This housing closes the forearm of a desktop robot round its gripper drive. The datum is the servo's shaft line (v up, y sideways) and the elbow axis behind it (u, negative toward the jaws), in mm. A flat forearm beam covers the side at y 3.6. The 9 g servo points its shaft at the jaws, with its case from u −45.5 to −22.8, v −6.1 to 16.7, y ±6.1, its ears 2.5 thick from u −38.7 forward and reaching from v −10.9 to 21.5, its collar and gear cover standing 4 in front of the case from v −5.8 to 9.4, and its lead leaving downward at u −26.8; it reacts 0.15 N m. In front, two racks and two guide bars slide along y between u −56.1 and −49.8 and v ±12, and the jaws they carry begin at u −58.1, joined to them through a neck 19 high. The upper arm's plate passes at y −9.4, and its elbow end, radius 14.3, needs room. Pupils should see the servo. Build 200 a year.

Servo and jaws both have to be held between this part and the beam, so I make it an open PLA tray, 12 mm thick, that the servo drops into from the beam's side. A slot holds the lower ear endways with 0.1 mm a side, while the upper one stands free above the tray, and the pocket's walls and the beam take the 0.15 N m, so the servo needs no screws of its own. The pocket is open at the top, where the case stands 2.4 mm proud.

Across the head runs the jaws' guide, 6.7 mm long and 24.6 mm high. Two front lips, 1.5 mm thick, keep racks and bars in while the neck passes between them.

The rear is cut back to stay clear of the elbow's round end, and the lower edge rises to v −5.1 behind the head, which leaves the lead's exit free. A chamfered window in the 2.1 mm side wall shows the servo.

Two spigots with screw holes locate the beam. It prints on the window face, so the guide's walls stand upright.

CAD program (build123d, mm):

```python
"""Gripper housing."""

from build123d import *

SEAT = 0.2  # room round a part that lies in a pocket
PUSH = 0.1  # room a side in a spigot or key
PILOT_D = 1.7
SPIGOT_D, SPIGOT_H = 4.6, 1.2  # centres two halves at each of their screws
LONG_SCREW = 8
SERVO_L, SERVO_W, SERVO_AXIS = 22.8, 12.2, 6.1
SERVO_UP, SERVO_DOWN = 6.8, 15.9
EARS_L = 32.3
EAR_T = 2.5
COLLAR_D, COLLAR_H, COVER_D, COVER_X = 11.6, 4, 5.6, -6.6
SERVO_MID = SERVO_AXIS - SERVO_L / 2
WHEEL_FOOT = 6.6
ARM_R = 14.3
SPLIT_Y = -3  # axis of the worm that drives the elbow; the beam's face is measured from it
HEAD_Y, BEAM_Y = 8.4, SPLIT_Y + WHEEL_FOOT
HEAD_U, GUIDE_U, GUIDE_V, LIP_V = -57.8, (-56.3, -49.6), 12.3, 9.8
GRIP_SERVO_U = -38.7
HOUSING_CORNERS = [(-10.9, ARM_R, 5), (-16.9, -5.1, 4.5), (-36.2, -5.1, 3.5), (-36.9, -ARM_R, 5)]  # u, v, radius
HOUSING_WINDOW = [(-48.3, 10, 2.2), (-18, 10, 2.2), (-20.4, -0.3, 2.2), (-35.2, -0.3, 5), (-40.6, -4.4, 2)]
HOUSING_CHAMFER, POCKET_U, POCKET_V = 1.7, (-48.6, -20.6), 11.3
FOREARM_SCREWS = [(-45.3, -10.2), (-16.8, 9)]
RIGHT, UP, BACK = Vector(1, 0, 0), Vector(0, 0, 1), Vector(0, 1, 0)
STANDING = (Align.CENTER, Align.CENTER, Align.MIN)
HANGING = (Align.CENTER, Align.CENTER, Align.MAX)
GRIP_SERVO = Location(Plane((GRIP_SERVO_U, 0, 0), -UP, -RIGHT))  # in the forearm
ALONG_Y = Rot(-90, 0, 0)  # turns +z to +y


def side(y):
    """The sketch plane (x, z) at y."""
    return Plane.XZ.offset(-y)


def across(sketch, y0, y1, mode=Mode.ADD):
    """Extrudes a flat sketch in (x, z) from y0 to y1."""
    extrude(side(y0) * sketch, amount=y1 - y0, dir=BACK, mode=mode)


def block(x, y, z, mode=Mode.ADD):
    """A box between two values on each axis."""
    with Locations((sum(x) / 2, sum(y) / 2, sum(z) / 2)):
        Box(*(abs(b - a) for a, b in (x, y, z)), mode=mode)


def bore(place, d, depth, lead_in=0, mode=Mode.SUBTRACT):
    """A round hole from place along its -z, with a chamfered mouth."""
    with Locations(place):
        Cylinder(d / 2, depth, align=HANGING, mode=mode)
        if lead_in:
            Cone(d / 2, d / 2 + lead_in, lead_in, align=HANGING, mode=mode)


def from_far(u, y, v):
    return Pos(u, y, v) * ALONG_Y


def spigot(u, y, v, depth):
    """A centring spigot toward +y, round a pilot hole."""
    with Locations(from_far(u, y, v)):
        Cone(SPIGOT_D / 2, SPIGOT_D / 2 - PUSH, SPIGOT_H, align=STANDING)
    bore(from_far(u, y + SPIGOT_H, v), PILOT_D, depth + SPIGOT_H)


def outline(corners):
    """A polygon whose corners (x, y) or (x, y, radius) are sharp or rounded."""
    with BuildSketch(mode=Mode.PRIVATE) as shape:
        Polygon(*[c[:2] for c in corners], align=None)
        for x, y, radius in (c for c in corners if len(c) == 3):
            fillet(shape.vertices().sort_by_distance((x, y, 0))[0], radius)
    return shape.sketch


def servo_room(place, y0, y1):
    """Pocket for a servo that lies on its side, between y0 and y1 of the link."""
    with BuildSketch(mode=Mode.PRIVATE) as room:
        with Locations((SERVO_MID, (SERVO_UP - SERVO_DOWN) / 2)):
            Rectangle(SERVO_L + 2 * SEAT, SERVO_UP + SERVO_DOWN + 2 * SEAT)
        with Locations((SERVO_MID, EAR_T / 2)):
            Rectangle(EARS_L + 2 * SEAT, EAR_T + 2 * PUSH)
        with Locations((COVER_X - COVER_D / 2 - SEAT, SERVO_UP)):
            Rectangle((COLLAR_D + COVER_D) / 2 - COVER_X + 2 * SEAT, COLLAR_H + SEAT, align=Align.MIN)
    flat = place * (Plane.XZ * room.sketch)
    extrude(Pos(0, y0 - place.position.Y, 0) * flat, amount=y1 - y0, dir=BACK, mode=Mode.SUBTRACT)


def jaw_guide():
    """The way for both racks and bars across the head, open in front between two lips."""
    block(GUIDE_U, (-HEAD_Y, HEAD_Y), (-GUIDE_V, GUIDE_V), Mode.SUBTRACT)
    block((HEAD_U, GUIDE_U[0]), (-HEAD_Y, HEAD_Y), (-LIP_V, LIP_V), Mode.SUBTRACT)
    servo_room(GRIP_SERVO, -SERVO_W / 2 - SEAT, SERVO_W / 2 + SEAT)


wall_y = -SERVO_W / 2 - SEAT
with BuildPart() as housing:
    across(outline([(HEAD_U, -ARM_R), (HEAD_U, ARM_R), *HOUSING_CORNERS]), -HEAD_Y, BEAM_Y)
    across(outline(HOUSING_WINDOW), -HEAD_Y, wall_y, Mode.SUBTRACT)
    chamfer(housing.faces().sort_by(Axis.Y)[0].inner_wires()[0].edges(), HOUSING_CHAMFER)
    jaw_guide()
    block(POCKET_U, (wall_y, BEAM_Y), (POCKET_V, ARM_R), Mode.SUBTRACT)
    block((GRIP_SERVO_U, POCKET_U[1]), (wall_y, BEAM_Y), (-SERVO_AXIS, ARM_R), Mode.SUBTRACT)
    for u, v in FOREARM_SCREWS:
        spigot(u, BEAM_Y, v, LONG_SCREW - 2)

result = housing.part
```
